This piece carries the push of a hand lever up to the sliding jaw of an eyelash curler, and pulls the jaw down again. From a datum on the jaw's underside, midway between its guide posts, with x forward and z up, it hinges at x = -9.6, z = -23.8 mm in two 2 mm holes through flats 1 mm thick that stand 1.3 mm apart and can be pinched together for threading; it is fixed to the jaw's underside at z = 0, below a trough 4.5 mm wide whose middle line has a 20 mm radius and bows 7.8 mm forward. On the way it passes through a fork of 2.5 mm wire, which it meets at the end of opening; it carries 66 N, and 500,000 are needed a year.

One bent wire can be both hinge pin and push rod, so I make a wishbone. Its short bottom span lies in the lever's holes, and its two legs pass through the fork and spread to 11 mm apart, one each side of the jaw's middle. Pushing at two points steadies the jaw across its width.

The wire is 1.6 mm 301 spring stainless. Each leg carries 33 N, and if the welds give no help in bending, the span sees 33 N × 4.35 mm / 0.40 mm³, about 360 MPa, which is low for spring wire. The bends have a 3.2 mm radius, two wire diameters, and the 0.4 mm of play in the holes lets them through.

The legs turn upright near the top, run straight for almost 3 mm and end square under the trough's middle line at x = 7.0 mm. They can be butt welded to the unpierced floor, which takes the thrust directly.

The part in FreeCAD (millimetres):

```python
"""Link. A wishbone, about the jaw's origin: its span is the hinge pin in the lever's tip, and its legs butt against the jaw's floor."""

import FreeCAD as App
import Part
from FreeCAD import Vector
from math import cos, radians, sin, sqrt, tan

KNEE_Z = 19
POST_LEAN = 15
SEAT_AT = 15.2  # along the post, from its knee
CRANK = 30
ARM = 9
LINK_WIRE = 1.6
LINK_R = 2 * LINK_WIRE  # the least bend in spring wire, which widens the span a little
SPAN_Y = 3.9
LEG_Y = 5.5
LEG_RISE = 4
JAW_T = 0.6
JAW_R = 20
JAW_BOW = 7.8  # from the eyes forward to the middle of the trough
PAD_H = 4
PAD_SINK = 0.7  # how deep the plate's edge presses in under a full squeeze
SPREAD = 41.5  # between the shanks
SQUEEZE = 23.5  # until the plate's edge has sunk into the pad


def way(angle):
    """The direction that leans so far from +z toward +x."""
    return Vector(sin(radians(angle)), 0, cos(radians(angle)))


KNEE = Vector(0, 0, KNEE_Z)
POST = way(POST_LEAN)
JAW_BACK = JAW_R - JAW_BOW
LEG_X = sqrt(JAW_R**2 - LEG_Y**2) - JAW_BACK
EDGE_Z = JAW_T + PAD_H - PAD_SINK
EYE_SHUT = KNEE + POST * (SEAT_AT - EDGE_Z / POST.z)
SPAN = way(SQUEEZE - SPREAD - CRANK) * ARM - EYE_SHUT


def doubled(strand, middle=()):
    """A wire that runs down the near side, through the middle corners and up the far side; strand: (corner, y, bend radius)."""
    near = [(Vector(p.x, -y, p.z), r) for p, y, r in strand]
    far = [(Vector(p.x, y, p.z), r) for p, y, r in reversed(strand)]
    return [*near, *middle, *far]


LINK_PATH = doubled(
    [
        (Vector(LEG_X, 0, 0), LEG_Y, 0),
        (Vector(LEG_X, 0, -LEG_RISE), LEG_Y, LINK_R),
        (SPAN, SPAN_Y, LINK_R),
    ]
)
path = LINK_PATH
diameter = LINK_WIRE

edges = []
here = path[0][0]
for (before, _), (corner, radius), (after, _) in zip(path, path[1:], path[2:]):
    come, go = (corner - before).normalize(), (after - corner).normalize()
    half = come.getAngle(go) / 2
    reach = radius * tan(half)
    bend = corner - come * reach
    edges.append(Part.LineSegment(here, bend).toShape())
    here = corner + go * reach
    crown = corner + (go - come).normalize() * (radius / cos(half) - radius)
    edges.append(Part.Arc(bend, crown, here).toShape())
edges.append(Part.LineSegment(here, path[-1][0]).toShape())
centre = Part.Wire(edges)

profile = Part.Wire(Part.makeCircle(diameter / 2, path[0][0]))
result = centre.makePipeShell([profile], True, False)
Part.show(result)
```
